Above each upper motor of a spraying drone, a hollow shaft with a 21 mm bore ends under the blade clamp, and rain, spray and wash water must not run down it. The clamp is a 5 mm plate of die-cast, painted aluminium whose central hole, left as cast, measures 24.0 mm at the top face and widens to 24.6 mm below; the face is flat to a radius of 25 mm, and the shaft's end lies 15 mm beneath it. The closure turns with the rotor at up to 2,500 rpm, and 160,000 are needed a year.

Keeping water out of a 24 mm hole takes a lid and something to centre it. Both are moulded as one piece in PA6-GF30, which suits 160,000 a year.

The lid is 3 mm thick and 44 mm across at its base, so it laps the hole by 10 mm all round and stays on the clamp's flat. Its rim slopes in to 42 mm and is rounded, which sheds water and lets the part leave the mould.

A ring 23.6 mm across reaches 4 mm down into the hole. That leaves 0.2 mm of clearance each side. A close fit with 0.03 mm would be too little: a coat of paint 0.05 mm thick on the hole's wall already takes more, before the spread of casting and moulding and the swelling of wet nylon. The looser ring still centres the cap well enough: 6.4 g standing 0.2 mm off centre pulls with only 0.1 N at 2,500 rpm. The ring is 1.5 mm thick and hollow, which avoids a thick lump that would sink the top face. It ends 11 mm above the shaft. Adhesive under the lid holds the cap and seals it.

The part in CadQuery (millimetres):

```python
"""Hub cap. z is measured from the motor's mounting face; the clamp's top face lies at z = 84."""

import cadquery as cq

JAW_Z = 67
BLADE_ROOT_T = 10
BLADE_WASHER = 1
CLAMP_Z, CLAMP_T, CLAMP_BORE = JAW_Z + 2 * BLADE_WASHER + BLADE_ROOT_T, 5, 24

top, r = CLAMP_Z + CLAMP_T, CLAMP_BORE / 2 - 0.2  # room for the paint in the clamp's cast hole
cap = (
    cq.Workplane("XZ")
    .polyline([(0, top + 3), (21, top + 3), (22, top), (r, top), (r - 0.05, top - 4), (r - 1.5, top - 4), (r - 1.6, top), (0, top)])
    .close()
    .revolve(360, (0, 0), (0, 1))
    .faces(">Z")
    .edges("%CIRCLE")
    .fillet(2)
)

result = cap
```
